Interlock slide for a plug-in breaker unit, moved up and down by the switch handle. Positions in mm from the unit's left edge (x), front (y) and underside (z).
- Handle pin: 6.8 diameter, 28 from the pivot at y 40, z 102; at OFF it is at y 17.9, z 119.2. ON is 78° up, RESET 9° down. The 14 diameter hub crosses the slide's plane.
- Fixed guide studs: 7.9 diameter, at y 70, z 172 and y 90, z 140. Free width: x 9.9 to 12.7.
- Shelf slot above: x 9–13, y 48–72. Under it the unit's top flange, z 210–212, is notched at x 9.5–20, y 44–71. Stand at least 8 above z 212 at ON, under 2 at OFF.
- Pull plate, x 32–34.5: plugged in, its finger starts at y 71.6, z 198–205. Under the finger the plate is notched 23 deep, down to z 190. Bar it at ON against 200 N; at OFF let it come 24.6 forward.
- Withdrawn, a 6 mm pin at y 74, z 103 must block the slide; plugged in, it is at y 98.6. The operator frame's ledge, underside at z 106.5, reaches x 9.5 and backs the pin.
- Barred handle: 650 N at its pin.
- Breaker springs lift the slide after a trip.
- 3,000 yearly.

One piece of 2.5 mm S355, laser-cut with a single folded tab, does all three locking jobs, and no press tool is needed for 3,000 a year.

The handle pin runs in a level slot 45 mm long, so only its rise reaches the slide: 28 × (sin 64° − sin 38°) = 7.9 mm at ON. The 21 mm wide top tooth then stands 8.9 mm above the flanges, in the shelf.

The tab lies below the pull plate's finger at OFF and in front of it at ON. Its 26 mm long fold takes the finger's push edgewise.

A toe runs behind the hub and ends at y 92. The withdrawn pin lies 0.5 mm above it; plugged in, the pin has passed its end.

One guide slot fits its stud within 0.2 mm. The other has 0.7 mm, so it stops the foot swinging back without binding; swinging forward, the toe's edge meets the hub first, 0.2 mm away. A large window cuts the weight that a trip must lift. The strip between window and pin slot is slender, so the barred handle needs a test.

CAD program (build123d, mm):

```python
"""Lock slide. Rises into the cabinet's shelf as the handle leaves OFF. Raised, its tab bars the pull plate's finger.
With the module withdrawn, the interlock pin lies between its toe and the operator frame's ledge, and bars the handle.
x = 0 is the slide's left face, 10 mm from the unit's left edge; y and z are the unit's own."""

from math import atan2, cos, degrees, dist, radians, sin
from build123d import *

CUT = Mode.SUBTRACT


def turn(p, angle, about=(0, 0)):
    s, c, u, v = sin(radians(angle)), cos(radians(angle)), p[0] - about[0], p[1] - about[1]
    return (about[0] + u * c - v * s, about[1] + u * s + v * c, *p[2:])


def plus(p, q):
    return (p[0] + q[0], p[1] + q[1], *p[2:])


def minus(p, q):
    return (p[0] - q[0], p[1] - q[1], *p[2:])


def radial(r, angle, about=(0, 0)):
    return plus(turn((r, 0), angle), about)


def heading(p, q):
    return degrees(atan2(q[1] - p[1], q[0] - p[0]))


LINK = 2.5
PIVOT_HOLE = 7
STUD = 7.9
HEIGHT = 212
LATCH_STUD = (70, 172)
GUIDE_D = 6
INTERLOCK_PIN = (74, 103)
INTERLOCK_LASH = 0.5
HANDLE_AT = (40, 102)
HANDLE_ON = 78
HANDLE_RESET = -9
HUB_D = 14
LOCK_PIN, LOCK_TRAVEL = radial(28, 142), [-3.9, 11.1]
LOCK_WINDOW = [(27, 130, 4), (63, 130, 3), (63, 120, 3), (79, 120, 4), (79, 149, 4), (59, 149, 3), (59, 180, 4), (27, 180, 4)]  # lightens what a trip must lift
SLIDE_STUD = (90, 140)


def outline(*points, origin=(0, 0)):
    """A polygon; a third number rounds that corner."""
    points = [minus(p, origin) for p in points]
    if sum(p[0] * q[1] - p[1] * q[0] for p, q in zip(points, points[1:] + points[:1])) < 0:
        points.reverse()
    with BuildSketch() as s:
        Polygon(*[p[:2] for p in points], align=None)
        for p in points:
            if len(p) > 2:
                fillet(s.vertices().sort_by_distance((p[0], p[1], 0))[0], p[2])
    return s.sketch


def slot(width, p, q):
    with BuildSketch() as s:
        with Locations(((p[0] + q[0]) / 2, (p[1] + q[1]) / 2)):
            SlotCenterToCenter(dist(p, q), width, rotation=heading(p, q))
    return s.sketch


def bent(t, *path, r=None):
    """The section of a sheet along its middle line, bent with an inside radius of r (one thickness)."""
    r, left, right = r or t, [], []
    ways = [heading(p, q) for p, q in zip(path, path[1:])]
    for p, a, b in zip(path, ways[:1] + ways, ways + ways[-1:]):
        bend = (b - a + 180) % 360 - 180
        for side, points in ((1, left), (-1, right)):
            corner = radial(t / 2 / cos(radians(bend / 2)), a + bend / 2 + 90 * side, p)
            points.append((*corner, r if bend * side > 0 else r + t) if abs(bend) > 0.01 else corner)
    return outline(*left, *right[::-1])


def across(axis, at):
    """Sketches across x are in (y, z), across y in (x, z), across z in (x, y)."""
    return {"x": Plane.YZ.offset(at), "y": Plane.XZ.offset(-at), "z": Plane.XY.offset(at)}[axis]


def slab(axis, a, b, sketch, mode=Mode.ADD):
    """Extrudes a sketch from a to b along an axis."""
    extrude(across(axis, min(a, b)) * sketch, abs(b - a), dir=tuple(int(axis == k) for k in "xyz"), mode=mode)


t, h, tab, near, far = LINK, LINK / 2, 194.3, 19, 45
z = HANDLE_AT[1] + LOCK_PIN[1]
ends = [(HANDLE_AT[0] + turn(LOCK_PIN, -a)[0] - s * 0.8, z) for a, s in ((HANDLE_RESET, 1), (HANDLE_ON, -1))]
(pin_y, pin_z), gap, hub = INTERLOCK_PIN, GUIDE_D / 2 + INTERLOCK_LASH, HANDLE_AT[0] + HUB_D / 2 + 0.2  # the toe runs behind the handle's hub
toe = [(hub, z - 6.4, 2), (hub, pin_z - 23, 6), (pin_y + 18, pin_z - 10, 3), (pin_y + 18, pin_z - gap, 2), (pin_y - 5, pin_z - gap, 3), (pin_y - 5, z - 7, 3)]
shape = [(8, z - 6.4, 3), *toe, (98, z - 7, 3), (98, 186, 3), (89, 198), (70, 198), (70, HEIGHT + 1, 1.5), (49, HEIGHT + 1, 1.5), (49, tab - 4),
         (near, tab - 4), (near, z + 18), (8, z + 8, 3)]
with BuildPart() as p:
    slab("x", 0, t, outline(*shape) - slot(PIVOT_HOLE, *ends) - outline(*LOCK_WINDOW))
    for (y0, z0), above, wide in ((LATCH_STUD, 15, STUD + 0.2), (plus(SLIDE_STUD, (0.25, 0)), 1 - LOCK_TRAVEL[0], STUD + 0.7)):
        slab("x", 0, t, slot(wide, (y0, z0 - LOCK_TRAVEL[1] - 0.5), (y0, z0 + above)), CUT)
    slab("y", near, far, bent(t, (h, tab - 4), (h, tab + h), (7, tab + h)))
    slab("z", tab, tab + t, outline((7, near), (12, near), (28, far - 8), (28, 69), (22.8, 69), (22.8, far + 3), (20, far), (7, far)))  # clears the top tooth in the flat blank

result = p.part
```
